A V-shaped antenna tops the head of a robot that children will touch, so it must be soft outside and keep its shape; one is made a year. It stands on the middle of a lid 66 mm wide, held by a split pin whose eye is 3.5 mm wide and 4 mm high and comes up from a 2 mm hole in the lid, and a 1.5 mm steel wire inside the antenna runs through that eye and keeps the bends. The wire ends 3 mm short of the antenna at each tip. Hot glue round the pin fills the antenna's hole up to the bore and stands on the lid as a stem 1.5 mm high. It may rise 110 mm above the lid and should stay within the lid's width.

Soft PVC tube is safe to touch but springs back, so it is shaped together with its wire. The tube is 8 mm outside with a 2 mm bore, which lets the 1.5 mm wire slide in while the tube is still straight.

The bottom bend turns 152 degrees on an 11.5 mm centre radius. Each leg then runs straight for 22 mm, eases 7 degrees toward upright on a 60 mm radius, and ends in 33 mm of straight. The tips stand 44 mm apart between centres, 52 mm over the outside, so they stay within the lid. With the tube 1.5 mm off the lid, the top is 76 mm above it.

A 3.6 mm hole is pierced from below in what becomes the middle of the bend, while the tube is straight and empty; the pin's eye goes in next, and then the wire is pushed through both. At 5.2 mm deep it crosses the bore, so the pin's eye lines up with the wire, and the wire locks the tube to the pin.

CAD program (build123d, mm):

```python
"""Antenna. It lies in the XY plane, the middle of its bend's centre line at the origin; +y is up, and the lid's top is at y = -5.5."""

import math
from build123d import *

ANTENNA_D = 8
ANTENNA_BORE = 2
ANTENNA_R, ANTENNA_SPREAD, ANTENNA_LOWER = 11.5, 14, 22  # bottom bend; lean and length of the lower leg
ANTENNA_EASE_R, ANTENNA_EASE, ANTENNA_UPPER = 60, 7, 33  # the leg straightens toward its tip
ANTENNA_HOLE, ANTENNA_HOLE_DEPTH = 3.6, 5.2  # under the bend, for the split pin's eye
HANGING = (Align.CENTER, Align.CENTER, Align.MAX)


def sin(degrees):
    return math.sin(math.radians(degrees))


def cos(degrees):
    return math.cos(math.radians(degrees))


def drilled(d, depth, lead_in=0):
    """A blind hole from z = 0 down, ending in the 118 degree point of the drill."""
    with BuildPart() as hole:
        with BuildSketch(Plane.XZ):
            Polygon((0, 0), (0, -depth - d / 2 * cos(59) / sin(59)), (d / 2, -depth), (d / 2, 0), align=None)
        revolve(axis=Axis.Z)
        if lead_in:
            Cone(d / 2, d / 2 + lead_in, lead_in, align=HANGING)
    return hole.part


def bent_line(start, heading, toward, moves):
    """A centre line as the bender makes it: (FEED, length) and (BEND, angle, radius)."""
    at, heading, toward = Vector(start), Vector(heading), Vector(toward)
    with BuildLine() as line:
        for word, amount, *radius in moves:
            if word == "FEED":
                at = Line(at, at + heading * amount) @ 1
            else:
                at = TangentArc(at, at + (heading * sin(amount) + toward * (1 - cos(amount))) * radius[0], tangent=heading) @ 1
                heading, toward = heading * cos(amount) + toward * sin(amount), toward * cos(amount) - heading * sin(amount)
    return line.wire()


def vee(upper):
    """Start, heading, side and moves of the V whose legs end in straights of that length."""
    leg = [("FEED", ANTENNA_LOWER), ("BEND", ANTENNA_EASE, ANTENNA_EASE_R), ("FEED", upper)]
    half_bend, tip_lean = 90 - ANTENNA_SPREAD, ANTENNA_SPREAD - ANTENNA_EASE
    tip = bent_line((0, 0, 0), (1, 0, 0), (0, 1, 0), [("BEND", half_bend, ANTENNA_R), *leg]) @ 1
    return (-tip.X, tip.Y, 0), (sin(tip_lean), -cos(tip_lean), 0), (cos(tip_lean), sin(tip_lean), 0), [*leg[::-1], ("BEND", 2 * half_bend, ANTENNA_R), *leg]


ANTENNA_PATH = vee(ANTENNA_UPPER)

path = bent_line(*ANTENNA_PATH)
with BuildPart() as antenna:
    with BuildSketch(Plane(path @ 0, z_dir=path % 0)):
        Circle(ANTENNA_D / 2)
        Circle(ANTENNA_BORE / 2, mode=Mode.SUBTRACT)
    sweep(path=path)
    with Locations(Plane.XZ.offset(ANTENNA_D / 2)):
        add(drilled(ANTENNA_HOLE, ANTENNA_HOLE_DEPTH), mode=Mode.SUBTRACT)

result = antenna.part
```
